Beside a 43 kg battery pack in a mobile robot, this piece reaches outward from a welded steel post to hold both the pack's end bracket and the side panel's frame. Measured from the robot's centreline, the post's face is at 317.5 mm and the frame's inner face at 451 mm, where one M5 screw enters along the piece's axis; the bracket stands on top, 12.5 mm above that axis, held by two M5 screws from above at 386 and 414 mm. In a collision the pack pushes the bracket lengthwise with up to 1,300 N, about 38 mm above the axis, and 400 pieces are needed a year.

The load bends and twists a short arm, which suits a closed section. I use 25 × 25 × 2 square tube in S235, sawn to 133.5 mm and welded to the post. Its flat top is the bracket's seat, 12.5 mm above the axis, and its open outer end accepts a threaded plug for the frame's screw.

At the post the push gives 1,300 N × 82.5 mm = 107 N m. On a section of 1,228 mm³, with the tube's rounded corners, that is 87 MPa. The twist of 1,300 N × 38 mm adds 23 MPa of shear. Both are well inside the steel's 235 MPa yield.

Two 7 mm holes in the top wall, 37 and 65 mm from the outer end, take M5 rivet nuts. A 2 mm wall would hold only two and a half turns of thread, and the inside can't be reached with a loose nut. The other three walls stay whole.

CAD program (build123d, mm):

```python
"""Middle stub. z = 0 is its outer end, at the panel's frame; z runs inward to the post, and -y is up."""

import math
from build123d import *

HALF = 460
WALL = 3
RAIL_W = 40
TUBE = 25
TUBE_WALL = 2
CHUTE_X = 282
SIDE_T = 3
RAIL_IN = CHUTE_X + SIDE_T
RAIL_X = RAIL_IN + RAIL_W / 2
CARRIER_T, BED = 4, 2  # ABS grows 3 mm a metre more than aluminium in the sun: a bed of elastic adhesive takes that up
CARRIER_X = HALF - WALL - BED - CARRIER_T
STAY_SCREW = (400, 600)
STAY_FEET = [(14, 0), (-14, 0)]
NUT_HOLE = 7
CUT = Mode.SUBTRACT


def front(y=0):
    return Plane.XZ.offset(-y)


def rect(u0, u1, v0, v1, r=0):
    return [(u0, v0, r), (u1, v0, r), (u1, v1, r), (u0, v1, r)]


def centred(w, h, r=0, at=(0, 0)):
    return rect(at[0] - w / 2, at[0] + w / 2, at[1] - h / 2, at[1] + h / 2, r)


def outline(plane, points, grow=0):
    """A sketch through points (u, v) or (u, v, corner radius), grown all round."""
    with BuildSketch(plane) as sketch:
        Polygon(*[p[:2] for p in points], align=None)
        for u, v, r in (p for p in points if len(p) > 2 and p[2]):
            fillet(sketch.vertices().sort_by_distance((u, v, 0))[0], r)
        if grow:
            offset(amount=grow)
    return sketch.sketch


def prism(plane, points, depth, mode=Mode.ADD, grow=0):
    """Feature: an outline extruded from its plane."""
    extrude(outline(plane, points, grow), abs(depth), dir=plane.z_dir * math.copysign(1, depth), mode=mode)


def rounds(plane, d, points, depth, mode=Mode.ADD):
    """Feature: round bosses standing on a plane."""
    with BuildSketch(plane) as sketch:
        with Locations(*points):
            Circle(d / 2)
    extrude(sketch.sketch, abs(depth), dir=plane.z_dir * math.copysign(1, depth), mode=mode)


def holes(plane, d, points, depth):
    """Feature: holes from a plane, along its normal or (depth < 0) against it."""
    rounds(plane, d, points, depth, CUT)


def tube(length, w=TUBE, h=TUBE, wall=TUBE_WALL):
    """Feature: hollow section along z."""
    prism(Plane.XY, centred(w, h, wall + 1), length)
    prism(Plane.XY, centred(w - 2 * wall, h - 2 * wall, 1), length, CUT)


with BuildPart() as part:
    tube(CARRIER_X - RAIL_X - TUBE / 2)
    holes(front(0), NUT_HOLE, [(0, CARRIER_X - STAY_SCREW[0] + u) for u, _ in STAY_FEET], TUBE)

result = part.part
```
